- Closes a belt drive's housing and carries the outer one of the pulley's two bearings. Distances run along the pulley's axis from the motor's face.
- Housing: 58 x 60 mm, open face at 29, with a 36 mm bore in line with the other bearing's seat. It has four M4 threads on a 47.14 mm square. One of its 60 mm sides is screwed against a flat end plate, which reaches on to 35, past this part's edge.
- Bearing: 24 mm outside, 5 wide, lying from 27 to 32. The pulley's journal ends at 32 and turns.
- The pulley must keep 0.2 mm of end float.
- Radial load here: 90 N, half of the belt's pull.
- Speed up to 133 rpm, indoors.
- Forty are needed a year.

The two bearings sit in separate parts, so this one has to find the housing's axis by itself. A spigot of 35.95 mm enters the 36 mm bore by 2 mm, and I cut it in the same set-up as the bearing's seat, so the two are concentric.

The seat is 24 mm across and 5.2 mm deep from the spigot's face: the bearing's width plus the 0.2 mm of float. Behind it a 21 mm recess goes 0.8 mm deeper. The outer ring stops on the shoulder around it, while the inner ring and the journal's end turn free. The last 2 mm stay closed and keep dirt out.

The plate is 6 mm thick and 57 x 60 mm, with four 4.5 mm holes. Their play doesn't shift the bearing, since the spigot locates, but it lets the plate turn: 0.25 mm at a hole, 33.3 mm from the axis, makes 0.15 mm at the edge, 20 mm from its middle. On a plate as wide as the housing, 58 mm, that edge could stand proud by so much, which would tilt the housing on its end plate. At 57 mm it lies 0.5 mm back, and stays clear however the plate turns. It is milled from 6061, like the housing, so both grow alike.

The part in CadQuery (millimetres):

```python
"""Drive cover."""

import cadquery as cq

CLEAR = {3: 3.4, 4: 4.5, 5: 5.5, 6: 6.6, 8: 9}
LEAD = 0.5  # lead-in of bores and spigots
PILOT_PLAY = 0.05
PULLEY_W = 16
BEARING_W = 5
FLANGE_T = 1
FLANGE_HUB_T = 0.5
MOTOR_HOLES = [(x, y) for x in (-23.57, 23.57) for y in (-23.57, 23.57)]  # NEMA 23
DRIVE_L = 58
DRIVE_H = 60
DRIVE_T = 29
DRIVE_COVER_T = 6
EDGE_BACK = 0.5  # keeps the plate clear of the end plate, though it turns in its holes' play
LIP_D = 21
CAVITY_D = 36
CAVITY_Z = 8
DRIVE_BEARING = (15, 24)
END_FLOAT = 0.2
BELT_Z = CAVITY_Z + FLANGE_HUB_T + FLANGE_T + PULLEY_W / 2
COVER_Z = 2 * BELT_Z - CAVITY_Z


def bore(d, depth):
    return cq.Workplane("XY", origin=(0, 0, COVER_Z)).circle(d / 2).extrude(depth)


lid = (
    cq.Workplane("XY", origin=(0, 0, COVER_Z))
    .circle((CAVITY_D - PILOT_PLAY) / 2)
    .extrude(DRIVE_T - COVER_Z)
    .union(
        cq.Workplane("XY", origin=(0, 0, DRIVE_T)).box(
            DRIVE_L - 2 * EDGE_BACK, DRIVE_H, DRIVE_COVER_T, centered=(True, True, False)
        )
    )
    .cut(bore(DRIVE_BEARING[1], BEARING_W + END_FLOAT))
    .cut(bore(LIP_D, BEARING_W + 1))
    .faces("<Z")
    .edges()
    .chamfer(LEAD)
)
lid = (
    lid.faces(">Z")
    .workplane(origin=(0, 0, DRIVE_T + DRIVE_COVER_T))
    .pushPoints(MOTOR_HOLES)
    .hole(CLEAR[4], DRIVE_COVER_T)
)

result = lid
```
